- The mouth through which a drone's 10-litre spray tank is filled from a can. The clear opening should be 45 mm or more. Datum: the flat top of a round boss on the tank; z runs up.
- Tank: HDPE, 3 mm wall, with a 56 mm hole in the boss. The boss is 76 mm across, flat out to 69 mm, and stands 5 mm above the tank. The tank cannot be moulded with a thread, and the joint must never leak.
- Cap: M80 × 3 inside thread, starting at its mouth and 13 mm deep; 17.5 mm deep inside. Its mouth must stay clear of the tank.
- Gasket in the cap: foam ring, 63.5 to 77.5 mm across, 3 mm thick, to be squeezed to 2 mm by hand.
- Farm chemicals, sun, daily use.
- 400 a year.

A joint that must never leak is best welded, and a weld needs the same plastic on both sides. So the neck is HDPE. At 400 a year I turn it from thick-walled pipe and spin weld it to the boss.

A 55.7 mm spigot, 3 mm long, centres it in the tank's 56 mm hole, and the shoulder above gives the weld a ring out to 69 mm. The spigot has 0.3 mm of play to spin in, since one exactly as large as the hole could jam or melt there before the shoulder meets the boss. The M80 × 3 thread runs from z = 0 to 8, which is more than two and a half turns.

Above it stands the sealing lip, with its top at z = 12. With the gasket squeezed to 2 mm, the cap's mouth then stops 1.5 mm above the tank. The lip is only 3 mm wide, from 70 to 76 mm across. That is less than half the width of the gasket, so a hand can squeeze the foam.

Inside, the mouth narrows as a funnel from 70 mm to a 50 mm bore. That guides the stream and leaves material behind the thread.

The part in build123d (millimetres):

```python
"""Filler neck. z = 0 is the tank's surface round the boss; the boss's flat top, the brief's datum, is at z = 5."""

from build123d import *

EDGE = 0.5  # lead-in chamfer
TANK_WALL = 3
NECK_D = 80
NECK_H = 17
NECK_PITCH = 3
NECK_BORE = 50
NECK_SPIGOT = 55.7  # spins in the tank's 56 mm hole while it is welded
NECK_BOSS = 5
NECK_LIP = 3
LID_H = 20
LID_WALL = 2.5
GASKET_SET = 2


def half_section(outside, inside=()):
    """The section of a turned piece from its (diameter, z) outside and inside, both listed from the bottom up."""
    inside = inside or [(0, outside[0][1]), (0, outside[-1][1])]
    with BuildSketch(Plane.XZ) as shape:
        Polygon(*[(d / 2, z) for d, z in [*outside, *inside[::-1]]], align=None)
    return shape.sketch


NECK_CORE = NECK_D - NECK_PITCH
LID_INSIDE = LID_H - LID_WALL
LID_THREAD = LID_INSIDE - 1.5 * NECK_PITCH
LID_Z = NECK_H + GASKET_SET - LID_INSIDE
NECK_THREAD, LIP_D = LID_Z + LID_THREAD - 1.5, NECK_CORE - 1
NECK_OUT = [(NECK_SPIGOT - 1, NECK_BOSS - TANK_WALL), (NECK_SPIGOT, NECK_BOSS - TANK_WALL + EDGE), (NECK_SPIGOT, NECK_BOSS), (NECK_D, NECK_BOSS), (NECK_D, NECK_THREAD),
            (LIP_D, NECK_THREAD + 1.5), (LIP_D, NECK_H)]
NECK_IN = [(NECK_BORE, NECK_BOSS - TANK_WALL), (NECK_BORE, NECK_BOSS + 2), (LIP_D - 2 * NECK_LIP, NECK_H - 3), (LIP_D - 2 * NECK_LIP, NECK_H)]

with BuildPart() as neck:
    revolve(half_section(NECK_OUT, NECK_IN), Axis.Z)

result = neck.part
```
